When a harness arm on a standing wheelchair is swung up, its tail comes to rest on this pin, which then holds the arm against the hanging user. The pin is fixed in an 8 mm hole through an aluminium plate 7.94 mm thick. The arm is 12.7 mm thick and passes 2 mm from the plate's inner face; its tail has a hollow of 5.1 mm radius that beds on the pin. With 100 kg in the harness the tail presses square to the pin with 2.5 kN. The pin may not stand out past the arm's far face, and a nut can be reached on the plate's other side. 400 a year are wanted.

The load hangs on one end of the pin, so bending decides it. I turn it from 42CrMo4 and zinc it. The bearing part is 10 mm in diameter and ends 1 mm short of the arm's far face. The load acts 7.9 mm from the plate, and where the pin leaves its flange that gives 16 N m and 160 MPa.

The flange, 18 mm wide and 1.6 mm thick, is clamped on the plate by an M8 nut. To stay shut under 20 N m it needs about 7.4 kN; tightened to 25 N m, the thread gives about twice that. At 1.6 mm it also stays inside the 2 mm gap, clear of the arm.

The M8 end is 19.5 mm long and threaded only over its last 14 mm, so a plain shank fills most of the hole. A 5 mm hexagon socket in the free end holds the pin while the nut is turned.

The model, in FreeCAD:

```python
"""Stop pin. Bears a harness arm's tail; its flange is clamped on the back plate."""

import math
import FreeCAD as App
import Part
from FreeCAD import Vector

THICK_PLATE = 12.7
PIVOT_GAP = 2
PIVOT_WASHER = 1.6
STOP_D = 10
HANGER_T = THICK_PLATE


def bore(top, d, depth):
    """A blind hole that ends in the drill's point."""
    r = d / 2
    return turned([(0, top), (0, top - depth - 0.6 * r), (r, top - depth), (r, top)])


def turned(profile):
    """A piece of revolution from its (radius, z) corners."""
    points = [Vector(r, 0, z) for r, z in profile]
    face = Part.Face(Part.makePolygon(points + points[:1]))
    return face.revolve(Vector(0, 0, 0), Vector(0, 0, 1), 360)


def hex_socket(top, across, depth, deeper=0.5):
    """A broached socket, with the drilled hole and its point beneath."""
    r = across / math.sqrt(3)
    corners = [Vector(r * math.cos(math.radians(60 * k)), r * math.sin(math.radians(60 * k)), top - depth) for k in range(6)]
    broached = Part.Face(Part.makePolygon(corners + corners[:1])).extrude(Vector(0, 0, depth))
    return [broached, bore(top, across, depth + deeper)]


STOP_LENGTH, STOP_TOP = 19.5, PIVOT_GAP + HANGER_T - 1
STOP_PROFILE = [(0, -STOP_LENGTH), (2.8, -STOP_LENGTH), (4, 1.2 - STOP_LENGTH), (4, 0), (9, 0), (9, PIVOT_WASHER), (STOP_D / 2, PIVOT_WASHER), (STOP_D / 2, STOP_TOP - 0.5), (STOP_D / 2 - 0.5, STOP_TOP), (0, STOP_TOP)]
STOP_SOCKET = (STOP_TOP, 5, 4)

pin = turned(STOP_PROFILE).cut(hex_socket(*STOP_SOCKET)).removeSplitter()

result = pin
Part.show(result)
```
